Each side of the robot's head has a round recess with two screw wells in it. Cover them with a domed ear that goes on by hand, without a tool, and that a child can't pick off.

Datum: the recess floor at its centre, heights outward. The recess is 26 across at the floor, 26.2 at its mouth, and 4.6 deep. The wells lie 6.2 either side of the centre on one diameter. On the diameter square to it, the floor has two windows, 4.6 wide, from radius 9.55 to 11.5. Behind each window a ledge begins at radius 11.5, and its far edge is 6 mm below the floor.

The toy is dropped from 850 mm, and the ear may well land first. It is fitted once and never removed. 200,000 a year.

Two snap hooks do the fixing, since windows and ledges are there for them. What matters is that they survive being pushed in. Each is 4 wide and 1.13 mm thick at its root, thinning to 1.03 at the barb, and has to bend by 0.55 to pass its ledge. I root the hooks high in the dome, which gives them about 8.75 mm to bend in: 1.5 × 1.13 × 0.55 / 8.75² is 1.2% strain, which ABS takes once without harm. Notches 7 wide in the dome's skirt leave them free to move.

The dome is 25.8 across, so the gap round it is too narrow for a fingernail. Its edge lies 0.5 below the recess' mouth, and only the smooth crown stands out, by 3 mm. The crown is 1.6 thick at the middle.

The barbs are undercuts, and two slides in the mould form them. The gate's mark has to be trimmed flush, or the ear will bind in its recess. A drop on the ear is still to be tested.

CAD program (FreeCAD, mm):

```python
"""Ear dome. z outward from the floor of the ear ring. Two hooks snap through that floor and over its ledges; they bend by 1.2% on the way."""

import math

import FreeCAD as App
import Part
from FreeCAD import Vector

WALL = 1.6
GAP = 0.15  # between mouldings that are put together
SIDES = (1, -1)
EAR_RING_X = 45
EAR_FLOOR_X = 40.4
EAR_DOME_R = 12.9
EAR_DOME_X = 48
EAR_HOOK_R, EAR_HOOK_W, EAR_HOOK_T, EAR_BARB, EAR_CATCH = 11.4, 4, 1, 0.55, 6


def crown(top, x, z):
    """An arc in the xz plane, level at (0, top), down to (x, z)."""
    drop = top - z
    radius = (x**2 + drop**2) / (2 * drop)
    half = math.asin(x / radius) / 2
    middle = Vector(radius * math.sin(half), 0, top - radius * (1 - math.cos(half)))
    return Part.Arc(Vector(0, 0, top), middle, Vector(x, 0, z)).toShape()


edge, apex, catch = EAR_RING_X - EAR_FLOOR_X - 0.5, EAR_DOME_X - EAR_FLOOR_X, -EAR_CATCH - GAP

outer = crown(apex, EAR_DOME_R - 0.05, edge)
inner = crown(apex - WALL, EAR_DOME_R - 1.35, edge - 1.1)
rim = [(EAR_DOME_R - 0.05, edge), (EAR_DOME_R, 0), (EAR_DOME_R - 1.25, 0), (EAR_DOME_R - 1.35, edge - 1.1)]
rim = Part.makePolygon([Vector(x, 0, z) for x, z in rim])
middle = Part.LineSegment(Vector(0, 0, apex - WALL), Vector(0, 0, apex)).toShape()
profile = Part.Face(Part.Wire([outer] + rim.Edges + [inner, middle]))
ear = profile.revolve(Vector(0, 0, 0), Vector(0, 0, 1), 360)

ear = ear.cut(Part.makeBox(3 * EAR_DOME_R, EAR_HOOK_W + 3, edge - 1.1, Vector(-1.5 * EAR_DOME_R, -(EAR_HOOK_W + 3) / 2, 0)))

root = EAR_HOOK_R - EAR_HOOK_T
hook = [(root - 0.15, edge), (EAR_HOOK_R + 0.4, edge), (EAR_HOOK_R + 0.4, edge - 1.1), (EAR_HOOK_R, edge - 1.5), (EAR_HOOK_R, catch), (EAR_HOOK_R + 0.1 + EAR_BARB, catch), (EAR_HOOK_R + 0.1 + EAR_BARB, catch - 0.5), (EAR_HOOK_R - 0.2, catch - 2.2), (root, catch - 2.2)]
hooks = []
for s in SIDES:
    points = [Vector(s * x, -EAR_HOOK_W / 2, z) for x, z in hook]
    hooks.append(Part.Face(Part.makePolygon(points + points[:1])).extrude(Vector(0, EAR_HOOK_W, 0)))

result = ear.multiFuse(hooks).removeSplitter()
Part.show(result)
```
